- Job: gives a levelling foot a firm thread under the steel base of a robot cell.
- Above it: the flat underside of a hollow section, 90 mm wide between its corner radii, with a 5 mm wall. The wall has a 22 mm hole on the foot's axis.
- Below it: a levelling foot with an M20 stem. The section's underside stands 125 mm above the floor, and the foot's hexagon reaches up to 58 mm. A 10 mm lock nut must still turn between them.
- Load: up to 3.1 kN downward, about half the loaded cell's weight on one foot when the floor is uneven.
- Indoors, dry; hands reach under the base to set the feet.
- 900 a year.

The section's 5 mm wall would hold only two turns of an M20 thread, so the thread needs a body of its own. I make it 20 mm thick, which gives eight turns. Over roughly half of the thread's cylinder, π x 17.5 x 20 / 2 = 550 mm², the 3.1 kN makes under 6 MPa. The lock nut keeps its room, since the plate's underside is still 105 mm above the floor.

A 50 mm square leaves 15 mm of steel beside the thread and 20 mm of flat on each side for the weld. The corners have R 10, so the bead runs round without a stop. The thread goes right through, and the stem passes on into the hollow section.

S235 welds easily to the base. The plate is cut by laser, drilled in a jig and tapped, then tumbled so that no edge cuts a hand. It is powder coated with the base after welding.

The model, in FreeCAD:

```python
"""Foot plate."""

import FreeCAD as App
import Part
from FreeCAD import Vector

FOOT_PLATE = 50
FOOT_PLATE_T = 20

w = FOOT_PLATE
h = FOOT_PLATE
t = FOOT_PLATE_T
r = 10
thread = 20

plate = Part.makeBox(w, h, t, Vector(-w / 2, -h / 2, 0))
corners = [e for e in plate.Edges if e.BoundBox.ZLength > t / 2]
plate = plate.makeFillet(r, corners)

bore = Part.makeCylinder(thread / 2, t + 2, Vector(0, 0, -1))

result = plate.cut(bore)
Part.show(result)
```
